A hoist's hand grip slides 10 mm each way along a fixed steel shaft, and this bush guides it. The shaft is 15.96 mm in diameter, and the grip's aluminium sleeve has a 22.5 mm bore. A 4 mm pin through the shaft fixes the bush and projects on both sides into slots in the sleeve. A spring, 21 mm outside and 18.5 inside, presses on one end face, 8 mm from the pin's centre, with up to 13 N. The other end has 20 mm of room from the pin. The hand may push sideways with 100 N. It runs dry, may warm from 20 to 55 °C, and must never stick. There are two per hoist, so 4,000 a year.

Dry sliding on aluminium at low load suits acetal, which needs no grease. The bush is turned, bored and parted off bar; the shape is too simple to justify a mould.

It is 22.3 mm across in the 22.5 mm bore. Warmed by 35 K, acetal grows by about 22.3 × 0.00011 × 35 = 0.09 mm, so at least 0.1 mm of play is left and the grip still returns. The 16 mm bore fits the shaft closely, since nothing moves there.

The length is 16 mm with the pin's hole in the middle, which puts the spring's face at 8 mm and makes the bush the same either way round. A side push of 100 N spreads to 100 / (16 × 22.3) = 0.3 N/mm². The cross hole is 4.1 mm, so the pin slips through the bush and is held by the shaft. Edges have 0.3 mm chamfers.

The model, in build123d:

```python
"""Slide bush."""

import math
from collections import namedtuple
from build123d import *

PX = (1, 0, 0)
LEAD_IN = 0.5
PITCH = {3: 0.5, 4: 0.7, 5: 0.8, 6: 1, 8: 1, 10: 1, 12: 1.75, 36: 1.5}
Holes = namedtuple("Holes", "name way points d depth kind", defaults=["drill"])  # way points out of the face; kind: drill, flat, ream, bore, tap, tap through
SHAFT_D = 16
SLEEVE_BORE = 22.5
BUSH_L = 16
STOP_PIN_D = 4
BUSH_PLAY = 0.2  # in the sleeve, with room for the acetal to grow when warm


def corner_arc(before, corner, after):
    """Start, middle and end of the arc that rounds a corner (u, v, radius)."""
    at = Vector(corner[:2])
    if not corner[2]:
        return at, None, at
    a, b = (Vector(before[:2]) - at).normalized(), (Vector(after[:2]) - at).normalized()
    half = math.acos(a.dot(b)) / 2
    reach = corner[2] / math.tan(half)
    return at + a * reach, at + (a + b).normalized() * (corner[2] / math.sin(half) - corner[2]), at + b * reach


def neighbours(corners):
    """Each corner between the one before and the one after, counter-clockwise."""
    if sum(a[0] * b[1] - a[1] * b[0] for a, b in zip(corners, corners[1:] + corners[:1])) < 0:
        corners = corners[::-1]
    return zip(corners[-1:] + corners[:-1], corners, corners[1:] + corners[:1])


def outline(corners):
    """A face through corners (u, v, radius)."""
    arcs = [corner_arc(*three) for three in neighbours(corners)]
    edges = []
    for (start, middle, end), following in zip(arcs, arcs[1:] + arcs[:1]):
        if middle is not None:
            edges.append(Edge.make_three_point_arc(start, middle, end))
        edges.append(Edge.make_line(end, following[0]))
    return Face(Wire(edges))


def seat(point, way):
    """The place whose z points along way."""
    return Plane(point, z_dir=way).location


def drilled(rows):
    """What rows of holes take away; under a blind thread the core hole runs on by three pitches."""
    cutters = []
    for holes in rows:
        steps = [(holes.d, -holes.depth, 0)]
        if holes.kind == "tap":
            steps.insert(0, (holes.d - PITCH[holes.d], -holes.depth - 3 * PITCH[holes.d], -holes.depth))
        line = stepped(steps, 0)
        if holes.kind == "bore":
            line[-1:] = [(holes.d / 2, -LEAD_IN), (holes.d / 2 + LEAD_IN, 0)]
        cutters += [turned(line).move(seat(point, holes.way)) for point in holes.points]
    return cutters


def stepped(steps, edge=0.5, inside=False):
    """The line (radius, z) of steps (diameter, from, to), with a chamfer on each free corner."""
    line, out = [], -1 if inside else 1
    for k, (d, start, end) in enumerate(steps):
        for z, way, other in ((start, 1, k - 1), (end, -1, k + 1)):
            drop = out * (d - steps[other][0]) / 2 if 0 <= other < len(steps) else math.inf
            broken = edge and drop > 2 * edge and (drop == math.inf or not inside)
            line += [(d / 2 - out * edge, z), (d / 2, z + way * edge)][::way] if broken else [(d / 2, z)]
    return line


def half_section(outside, inside=None):
    """The face between two lines (radius, z), to be revolved about z."""
    inside = inside or [(0, outside[0][1]), (0, outside[-1][1])]
    return Plane.XZ * outline([(r, z, 0) for r, z in outside + inside[::-1]])


def turned(outside, inside=None):
    return Solid.revolve(half_section(outside, inside), 360, Axis.Z)


def through(d, steps):
    """One bore from end to end of steps."""
    return [(d, steps[0][1], steps[-1][2])]


BUSH = [(SLEEVE_BORE - BUSH_PLAY, -BUSH_L / 2, BUSH_L / 2)]
BUSH_HOLES = [Holes("stop pin", PX, [(SLEEVE_BORE / 2, 0, 0)], STOP_PIN_D + 0.1, SLEEVE_BORE)]

with BuildPart() as bush:
    revolve(half_section(stepped(BUSH, 0.3), stepped(through(SHAFT_D, BUSH), 0.3, inside=True)), Axis.Z)
    add(drilled(BUSH_HOLES), mode=Mode.SUBTRACT)

result = bush.part
```
